Hired machines get knocked in corridors, and the mains rocker low on the right side must not stand proud. This part sets it back behind the side skin.

Take the skin's inner face as zero. The skin is 1.5 mm thick and has an opening 51 wide and 35 high, with 3 mm corners. Behind it, 43 mm is free for the switch. The switch is bought: body 30 x 22, front frame 34 x 25, and a rocker that stands 7 mm above the face on which the frame sits. Its catches snap behind a panel 2 mm thick. A finger must reach the rocker from any side.

Expect a push of 50 N, splashes and wiping. Nothing may show on the skin's outside. Quantity: 80 a year.

With the rocker 7 mm high and the skin 1.5 mm thick, a seat 6 mm behind the skin leaves the rocker 0.5 mm below the outer face. That fixes the depth.

The pocket follows the skin's opening, 51 x 35, and leaves 8.5 mm beside the switch frame and 5 mm above and below it for a finger. Its floor is 2 mm thick, as the catches require, with a hole of 30.2 x 22.2 for the body. The side walls are 2 mm as well.

A flange of 67 x 47 lies behind the skin and is bonded there, so no screw shows. A 50 N push pulls on roughly 1,350 mm² of adhesive, or 0.04 MPa.

For 80 small pieces a year a mould would never pay. The well is sintered from PA12 powder and painted to match the skin.

The model, in CadQuery:

```python
"""Switch well."""

import cadquery as cq

SWITCH_WELL = (51, 35)

w, h = SWITCH_WELL

well = cq.Workplane("YZ").rect(w + 16, h + 12).extrude(-2).edges("|X").fillet(4)
well = well.union(cq.Workplane("YZ").rect(w + 4, h + 4).extrude(-8).edges("|X").fillet(4))
well = well.cut(cq.Workplane("YZ").rect(w, h).extrude(-6).edges("|X").fillet(3))
well = well.cut(cq.Workplane("YZ").rect(30.2, 22.2).extrude(-8))

result = well
```
